When a robotic mower drives into its dock, a sprung finger 10 mm wide presses on this contact, up to 8 mm to either side of its middle and 18 mm below its fixing hole, and passes 1.5 A. The contact lies flat on an upright plastic wall 2.5 mm thick; an M3 screw through it and through a brass sleeve in the wall clamps the lead behind, and 37.9 mm below that screw the wall has four slots, 6 mm wide and 2.6 mm high, at a pitch of 7.6 mm, to hold the lower end. From between the slots three ribs, 1.5 mm wide and 0.5 mm high, run up the wall to 8 mm below the screw. Dew, rain and fertiliser reach it; 60,000 a year.

A finger that may land 8 mm off needs 10 + 16 = 26 mm of metal. Four strips 5.6 mm wide, at the slots' pitch, make 28.4 mm, and the 2 mm gaps are too narrow for the finger to miss.

The strips hang from one plate 12 mm high with the screw's hole in its middle. At their lower ends they turn into the slots as hooks 5 mm deep. So no edge points at the dock's finger, and the contact cannot turn about its single screw.

Phosphor bronze 0.6 mm thick bends to the 1.8 mm inner radius without cracking. One strip alone would carry 1.5 A at 0.45 A/mm². Nickel plating keeps the face from tarnishing in the wet.

At this number a progressive die pays: it punches the hole, slots the strips, bends the hooks and cuts the piece off.

The part in build123d (millimetres):

```python
"""Charging contact. y is the height above the ground, with the screw's hole at 123; the wall's face is at z = 0, and z points to the dock."""

from build123d import *

STRIPS = 4
STRIP_WIDTH = 5.6
STRIP_PITCH = 7.6
CONTACT_Z = (84, 117, 129)
CONTACT_THICK = 0.6
CONTACT_SCREW_Z = 123
CONTACT_HOOK = 5
CONTACT_BEND = 1.8


def strip_places():
    return [STRIP_PITCH * (k - (STRIPS - 1) / 2) for k in range(STRIPS)]


(foot, root, top), t = CONTACT_Z, CONTACT_THICK
with BuildPart() as contact:
    with BuildSketch():
        with Locations((0, (root + top) / 2)):
            Rectangle((STRIPS - 1) * STRIP_PITCH + STRIP_WIDTH, top - root)
        with Locations((0, CONTACT_SCREW_Z)):
            Circle(1.6, mode=Mode.SUBTRACT)
    extrude(amount=t)
    with BuildSketch(*(Plane.YZ.offset(x) for x in strip_places())):
        with BuildLine():
            FilletPolyline((root, 0), (foot + t, 0), (foot + t, -CONTACT_HOOK), radius=CONTACT_BEND)
            FilletPolyline((root, t), (foot, t), (foot, -CONTACT_HOOK), radius=CONTACT_BEND + t)
            Line((root, 0), (root, t))
            Line((foot + t, -CONTACT_HOOK), (foot, -CONTACT_HOOK))
        make_face()
    extrude(amount=STRIP_WIDTH / 2, both=True)

result = contact.part
```
